Four supports, 600 a year, carry the moulded plastic console of a stand-on truck above a 6 mm steel deck. The underside of the console's top lies 191.8 mm above the deck. At each support an M6 × 16 screw comes down through a washer, 18 mm across and 1.6 thick, and the 3.2 mm plastic. A driver who steadies himself on the console may push sideways at the top of one support with 300 N. The console comes off for service, and the deck around the supports is full of cables.

Cables run past on every side, so I choose a round post with no edges. It is S235 bar of 20 diameter, sawn to 191.8 and welded upright on the deck, with an M6 thread in its top.

The diameter comes from the washer. At 20 the post backs the whole 18 washer, so the screw clamps the plastic between two faces and does not dish it.

It is also strong enough: 300 N × 191.8 = 57,500 N mm, over a section modulus of 785 mm³, gives 73 MPa at the weld against a yield of 225 at this thickness.

The hole is 18 deep. The screw enters by 16 − 1.6 − 3.2 = 11.2, so it never touches the bottom.

The model, in FreeCAD:

```python
"""Console post."""

import FreeCAD as App
import Part
from FreeCAD import Vector

DECK_Z = 1070
CONSOLE_TOP = 1265
CONSOLE_WALL = 3.2
POST_D = 20

long = CONSOLE_TOP - CONSOLE_WALL - DECK_Z
post = Part.makeCylinder(POST_D / 2, long)
bore = Part.makeCylinder(6 / 2, 18, Vector(0, 0, long - 18))

result = post.cut(bore)
Part.show(result)
```
